Datum: crossing of the crossbar's axis (x) and the leg's axis (z, up).

- Purpose: surrounds a live cable lug at 21.1 kV, so that the air round the lug sees no field. It must touch the lug.
- Lug, pushed in from below: spade 32 mm wide, 12.7 mm thick, tip chamfered to 9.7 mm, up to 7 mm off centre on entry. Barrel 38 mm across, its shoulder at z -27, where it must stop.
- A bushing and a plug along x: cones 37 mm across at x ±6.6, growing to 58.5 mm at ±109.6. They must seal.
- Cable adapter: 62.2 to 66.6 mm across, top normally at z -163. It must be stopped at -153 and stay covered down to -178.
- Earthed skin outside: radius 35 mm round x, about 46 mm round z at -186. A test electrode, earthed by its cap, faces the leg with a flat head at x 43, centred on z -155, 20 mm across with its edge rounded 1 mm. Leave 9 mm to both for insulation, which bonds to this part.
- Quantity: 30,000 a year.

To share the lug's voltage the part must conduct, and to grip and seal it must stretch: conductive EPDM. I compression mould it on cores, because a gate mark on the live outer face would concentrate the field.

A slot 30.5 mm wide grips the spade's edges. Below it a funnel narrows from 24 to 13.2 mm, which catches the 9.7 mm tip when it is 7 mm off centre and turns the spade square. The roof at z -27 stops the barrel.

The chamber tapers out to 54 mm across and widens to 60 mm below z -153; that step stops the adapter. The leg ends at z -186, 8 mm below the adapter's lowest top. Both sockets are 2 mm smaller across than the cones.

Walls in the leg are mostly 3 mm. The free ends are where the field peaks, so the lower one thickens to 6 mm, with rounded corners. The arms end at x ±36 with 3 mm radii outside. Insulation is 9.5 mm in the arms and almost 10 mm at the lower end.

At the lower edge of the test electrode's head it is 9.1 mm, because the thickening starts only at z -162 and is complete at -173, with a 20 mm blend there. Spread from -156 to -171, it would leave 8.2 mm, 0.8 mm too little.

The model, in build123d:

```python
"""Inner shield."""

from functools import cache
from build123d import *

STRETCH = 2  # the sockets are this much smaller across than what they seal on
CUFF_STRETCH = 1.5  # the same for the thin cuffs and the spade's slot
CONE_TIP_D, CONE_FOOT_D, CONE_L, CONE_ROOT = 37, 58.5, 103, 3
FLANGE_D = 72.5
SPADE_GAP = 13.2
TIP_X = SPADE_GAP / 2
SEAT_X = TIP_X + CONE_L
CUFF_R = (FLANGE_D - CUFF_STRETCH) / 2
BAR_END = 129
MOUTH_Z = -298.5
BORE_R = 30  # on its cable the adapter swells to between 62.2 and 66.6 across
SLEEVE_L = 111
TAIL_END_Z = -63
AXIS_Z = 337  # set by the cable's cut-back; both screens stay closed with the adapter 10 further in or 15 further out
ADAPTER_IN = 10  # from there to the step in the inner shield
SPADE_W = 32
BARREL_TOP = -27
INNER_T, INNER_END = 3, -186
INNER_ARM_R, INNER_ARM_END = 25.5, 36
NOSE_T, NOSE_INSIDE, NOSE_OUTSIDE = 6, 1, 3  # its three ends curl off the greased faces into solid insulation
CHAMBER_R, CHAMBER_TAPER_Z, ROOF_R = 27, -47, 20
CHAMBER_Z = SLEEVE_L - TAIL_END_Z - AXIS_Z + ADAPTER_IN
FUNNEL_W, FUNNEL_Z = 24, -19


def section(*corners):
    """A face in the XZ plane; a corner is (x, z), or (x, z, radius) if it is rounded."""
    with BuildSketch(Plane.XZ) as sketch:
        with BuildLine():
            Polyline([corner[:2] for corner in corners], close=True)
        make_face()
        for x, z, radius in (corner for corner in corners if len(corner) == 3):
            fillet(sketch.vertices().sort_by_distance((x, z, 0))[0], radius)
    return sketch.sketch.face()


def both_ends(corners):
    """The corners of one half, followed by their mirror images in x."""
    return [*corners, *[(-x, *rest) for x, *rest in reversed(corners)]]


def on_socket(x):
    """The corner (x, radius) on a socket's cone."""
    return x, (CONE_TIP_D - STRETCH + (CONE_FOOT_D - CONE_TIP_D) * (x - TIP_X) / CONE_L) / 2


@cache
def sockets():
    """Both IEEE 386 interface 13 sockets and the gap for the spade between them."""
    half = [on_socket(TIP_X), (*on_socket(SEAT_X), CONE_ROOT), (SEAT_X, CUFF_R), (BAR_END, CUFF_R), (BAR_END, 0)]
    with BuildPart() as room:
        revolve(section(*both_ends(half)), Axis.X)
    return room.part


@cache
def inner_shield_form():
    """The inner shield before it is hollowed; each end is a thick, fully rounded nose, to keep the field low."""
    with BuildPart() as form:
        seat, chamber, nose = BORE_R + INNER_T, CHAMBER_R + INNER_T, BORE_R + NOSE_T
        # The leg thickens low enough to leave 9 of insulation to the test electrode's head
        revolve(section((0, INNER_END + NOSE_T), (BORE_R, INNER_END + NOSE_T), (BORE_R, INNER_END, NOSE_INSIDE),
                        (nose - 2, INNER_END, NOSE_OUTSIDE), (nose, INNER_END + 7, 20), (nose, INNER_END + 13, 20), (seat, INNER_END + 24),
                        (seat, CHAMBER_Z + 10, 30), (chamber, CHAMBER_Z + 25), (chamber, CHAMBER_TAPER_Z, 30),
                        (ROOF_R, BARREL_TOP / 2), (0, BARREL_TOP / 2)), Axis.Z)
        root = INNER_ARM_END - INNER_T
        arm = [(INNER_ARM_END - 7, INNER_ARM_R, 30), (INNER_ARM_END, INNER_ARM_R - 0.7, NOSE_OUTSIDE),
               (*on_socket(INNER_ARM_END), NOSE_INSIDE), on_socket(root), (root, 0)]
        revolve(section(*both_ends(arm)), Axis.X)
    return form.part


@cache
def lug_chamber():
    """The leg's bore, whose step stops the adapter and whose roof stops the lug.
    A funnel leads the spade into the slot, which grips its edges and so takes its voltage."""
    with BuildPart() as room:
        for z, width in ((BARREL_TOP, FUNNEL_W), (FUNNEL_Z, SPADE_GAP), (0, SPADE_GAP)):
            with BuildSketch(Plane.XY.offset(z)):
                RectangleRounded(width, SPADE_W - CUFF_STRETCH, 1)
        loft(ruled=True)
        revolve(section((0, MOUTH_Z), (BORE_R, MOUTH_Z), (BORE_R, CHAMBER_Z - 2), (CHAMBER_R, CHAMBER_Z + 1),
                        (CHAMBER_R, CHAMBER_TAPER_Z), (ROOF_R, BARREL_TOP), (0, BARREL_TOP)), Axis.Z)
    return room.part


with BuildPart() as shield:
    add(inner_shield_form())
    add(sockets(), mode=Mode.SUBTRACT)
    add(lug_chamber(), mode=Mode.SUBTRACT)

result = shield.part
```
